Sealed housing behind the lamp plate of a crawler's camera head; the lift's links hold the head by it. Datum: roll axis at the front joint face.
- Pivots: M6 threads in both sides, faces 70 mm apart, at 8.4 back and 43.2 up, and at 84.4 back and 51.2 up.
- Front: a gear plate (24 mm radius, top 36.5 up) with slip ring behind it, 25 mm deep in all. Roll motor Ø16, 25.5 up, reaching 51 back. Four M3 screws at (±22, −22) and (±31, 22).
- A 56 × 28 mm circuit board on four M2 screws, 50 × 22 mm apart, plugged in last.
- M16 cable gland facing back, at 19 left, 12 up, 35 back.
- M10 × 0.75 pressure valve facing back, in the middle, 12 down, 35 back.
- Folded, the hull's top lies 5 mm above the roll axis from 50 mm back. A wedge on its nose rises from (24 back, −39) to (49 back, −10).
- Carries a 3.5 kg head. 5 m of water. 300 a year.

The lift's pivots and the roll drive must stay true to each other, so one block of 6061 holds both. It is milled from the front, top, rear and sides.

The front pocket takes gear plate and slip ring, 30 mm deep. A narrower pocket runs on to 59 mm for the motor. The board lies in a bay on top, under a 4 mm lid recess, and slots let the leads rise to it. It can therefore be plugged in after the head is closed. The bay fits between the pivot threads, with 3.6 mm of metal at the front one and 4.4 mm at the rear.

The underside follows the folded hull. It steps up to 11 mm above the roll axis at the back, and its lower rear corner is chamfered 10 mm to clear the wedge by about 1 mm.

The gland sits in a notch, so its hexagon seats on a flat face low and far forward. The front and lid joints have grooves for 1.5 mm O-rings.

The part in CadQuery (millimetres):

```python
"""Head carrier. The origin is on the roll axis, 20 ahead of the front joint face; x runs right as seen from the front, y back and z up."""

import math
import cadquery as cq

BACK = (0, 1, 0)
LEFT = (-1, 0, 0)
UP = (0, 0, 1)
PITCH = {2: 0.4, 2.5: 0.45, 3: 0.5, 4: 0.7, 5: 0.8, 6: 1, 8: 1.25, 12: 1.5, 16: 1.5}
CLEARANCE = {2: 2.4, 2.5: 2.9, 3: 3.4, 4: 4.5, 5: 5.5, 6: 6.6, 8: 9}
GROOVE = {1: (1.5, 0.78), 1.5: (2, 1.15), 2: (2.6, 1.6)}  # O-ring cord: width and depth of its groove
SIDE = 57
AXIS_BOARD = (56, 28, 1)
AXIS_HOLES = [(s * 25, k * 11) for s in (-1, 1) for k in (-1, 1)]
LINK_L = 266
LIFT_ANGLE = 51.5
FRONT_PIVOT = (194, 66)
REAR_PIVOT = (270, 74)
BOX_X = 35
GLAND_D = 16
GLAND_THREAD = 8.2
LINK_WAY = (-math.cos(math.radians(LIFT_ANGLE)), math.sin(math.radians(LIFT_ANGLE)))
HEAD_Z = 231
TOP_FRONT, TOP_REAR = ((y + LINK_L * LINK_WAY[0], z + LINK_L * LINK_WAY[1] - HEAD_Z) for y, z in (FRONT_PIVOT, REAR_PIVOT))
LIGHT_BACK = 20
LIGHT_TOP = 61.5
CARRIER_FLOOR, CARRIER_SEAT, CARRIER_STEP, CARRIER_REAR, CARRIER_ROOM, CARRIER_TOP = 50, 53, 55, 84, (24.5, 37), LIGHT_TOP - 0.5
CARRIER_GLAND, GLAND_ROOM, CARRIER_VALVE, CARRIER_BOARD, CARRIER_LID_T, CARRIER_LID_END = (-19, 12), 12.5, (0, -12), (66, 49), 4, 102
CARRIER_DECK = CARRIER_TOP - CARRIER_LID_T
CARRIER_SCREWS = [(s * x, z) for s in (-1, 1) for x, z in ((22, -22), (31, 22))]
HEAD_M = 0.6
PINION_Z = 17
WHEEL_Z = 68
ROLL_MOTOR_Z = HEAD_M * (PINION_Z + WHEEL_Z) / 2
CARRIER_SLOT = 28


def facing(y, x=0, z=0):
    return cq.Workplane("XZ", origin=(x, y, z))


def tapped(places, d, depth):
    """Blind threads at the places of a workplane: full thread to the depth, and the core hole beyond it."""
    pitch = PITCH[d]
    core, bottom = round(d - pitch + 0.01, 1) / 2, depth + 2 * pitch
    tool = (
        cq.Workplane("XZ")
        .polyline([(0, 0), (d / 2, 0), (d / 2, -depth), (core, -depth), (core, -bottom), (0, -bottom - 0.36 * core)])
        .close()
        .revolve(360, (0, 0, 0), (0, 1, 0))
        .val()
    )
    return places.eachpoint(lambda loc: tool.moved(loc), True)


def rounded(width, height, corner):
    return cq.Sketch().rect(width, height).vertices().fillet(corner).reset()


def outline(*corners):
    """A polygon; a corner with a third number is rounded to that radius."""
    points = [c[:2] for c in corners]
    sketch = cq.Sketch().polygon(points + points[:1])
    for x, y, radius in (c for c in corners if len(c) == 3):
        sketch = sketch.reset().vertices(cq.selectors.NearestToPointSelector((x, y, 0))).fillet(radius)
    return sketch.reset()


def carrier_room(depth, by=0):
    r, top = CARRIER_ROOM
    return (
        facing(LIGHT_BACK)
        .moveTo(-r - by, 0)
        .threePointArc((0, -r - by), (r + by, 0))
        .lineTo(r + by, top - 6.5)
        .tangentArcPoint((r - 6.5, top + by), relative=False)
        .lineTo(6.5 - r, top + by)
        .tangentArcPoint((-r - by, top - 6.5), relative=False)
        .close()
        .extrude(-depth)
    )


bay = cq.Workplane(cq.Plane((0, CARRIER_BOARD[0], CARRIER_DECK), BACK, UP))


def carrier_bay(depth, by=0):
    sketch = rounded(AXIS_BOARD[0] + 6 + 2 * by, 2 * (CARRIER_ROOM[0] + by), 6.5 + by)
    return bay.placeSketch(sketch).extrude(-depth)


(y, z), r = TOP_REAR, CARRIER_ROOM[0]
part = (
    cq.Workplane("YZ", origin=(-BOX_X, 0, 0))
    .placeSketch(
        outline(
            (LIGHT_BACK, -BOX_X),
            (CARRIER_STEP - 10, -BOX_X),
            (CARRIER_STEP, 10 - BOX_X),
            (CARRIER_STEP, 11, 8.5),
            (CARRIER_REAR, 11, 3),
            (CARRIER_REAR, z - 9, 8.5),
            (y + 9, z - 9, 8),
            (y + 9, CARRIER_TOP, 8),
            (LIGHT_BACK, CARRIER_TOP),
        )
    )
    .extrude(2 * BOX_X)
)
front = outline((BOX_X, -BOX_X, BOX_X - 0.5), (BOX_X, CARRIER_TOP), (-BOX_X, CARRIER_TOP), (-BOX_X, -BOX_X, BOX_X - 0.5))
part = part.intersect(facing(2 * y).placeSketch(front).extrude(2 * y))

# The gland sits in a notch beside the motor, far forward and low, where the cable's span changes least with the lift
part = part.cut(
    cq.Workplane(cq.Plane((0, CARRIER_REAR, 0), LEFT, BACK))
    .center(30 - GLAND_ROOM - CARRIER_GLAND[0], CARRIER_GLAND[1] + GLAND_ROOM - 30)
    .placeSketch(rounded(60, 60, GLAND_ROOM))
    .extrude(CARRIER_STEP - CARRIER_REAR)
)

# Gear room, motor room, and the board's bay with the slots that the plugs come up through
groove_w, groove_depth = GROOVE[1.5]
part = part.cut(carrier_room(CARRIER_FLOOR - LIGHT_BACK))
motor_room = outline(*[(u, v, 8.5) for u, v in ((-8.5, ROLL_MOTOR_Z - 8.5), (r, ROLL_MOTOR_Z - 8.5), (r, CARRIER_ROOM[1]), (-8.5, CARRIER_ROOM[1]))])
part = part.cut(facing(LIGHT_BACK).placeSketch(motor_room).extrude(LIGHT_BACK - CARRIER_REAR + 5))
part = part.cut(carrier_room(groove_depth, 2.2 + groove_w / 2).cut(carrier_room(groove_depth, 2.2 - groove_w / 2)))
part = part.cut(
    cq.Workplane("XY", origin=(0, 0, CARRIER_DECK)).box(2 * SIDE, CARRIER_LID_END, CARRIER_LID_T, centered=(True, False, False))
)

# The axis board lies on a pad in each corner
seat = CARRIER_DECK - CARRIER_BOARD[1]
pads = (
    bay.pushPoints([(u + math.copysign(3.5, u), v + math.copysign(2.5, v)) for u, v in AXIS_HOLES])
    .rect(12, 10)
    .extrude(-seat - 1)
    .edges("|Z")
    .fillet(2.5)
)
floor = (
    carrier_bay(seat + 1)
    .cut(pads)
    .edges("|Z")
    .filter(lambda e: abs(e.Center().y - CARRIER_BOARD[0]) > 30)
    .fillet(2.2)
)
part = part.cut(carrier_bay(seat)).cut(floor)

slot_depth = CARRIER_DECK - CARRIER_SLOT
part = part.cut(bay.pushPoints([(-6, s * (r - 4.25)) for s in (-1, 1)]).slot2D(38, 8.5).extrude(-slot_depth))
part = part.cut(bay.center(4.5, r / 2).placeSketch(rounded(17, r, 4.25)).extrude(-slot_depth))
part = part.cut(carrier_bay(groove_depth, 2 + groove_w / 2).cut(carrier_bay(groove_depth, 2 - groove_w / 2)))

part = part.cut(tapped(cq.Workplane("XY", origin=(0, *CARRIER_BOARD)).rarray(22, 50, 2, 2), 2, 3.6))
part = part.cut(tapped(cq.Workplane("XY", origin=(0, CARRIER_BOARD[0], CARRIER_DECK)).rarray(62, 30, 2, 3), 3, 6.8))
part = part.cut(facing(LIGHT_BACK).pushPoints(CARRIER_SCREWS).circle(CLEARANCE[3] / 2).extrude(LIGHT_BACK - CARRIER_STEP))
part = part.cut(facing(CARRIER_REAR).pushPoints(CARRIER_SCREWS).circle(3).extrude(CARRIER_REAR - CARRIER_SEAT))
part = part.cut(
    tapped(cq.Workplane(cq.Plane((CARRIER_GLAND[0], CARRIER_STEP, CARRIER_GLAND[1]), LEFT, BACK)), GLAND_D, GLAND_THREAD)
)
part = part.cut(facing(CARRIER_STEP, *CARRIER_VALVE).circle(5).extrude(CARRIER_STEP - CARRIER_FLOOR))
for s in (1, -1):
    for pivot in (TOP_FRONT, TOP_REAR):
        part = part.cut(tapped(cq.Workplane(cq.Plane((s * BOX_X, *pivot), BACK, (s, 0, 0))), 6, 12.6))

result = part
```
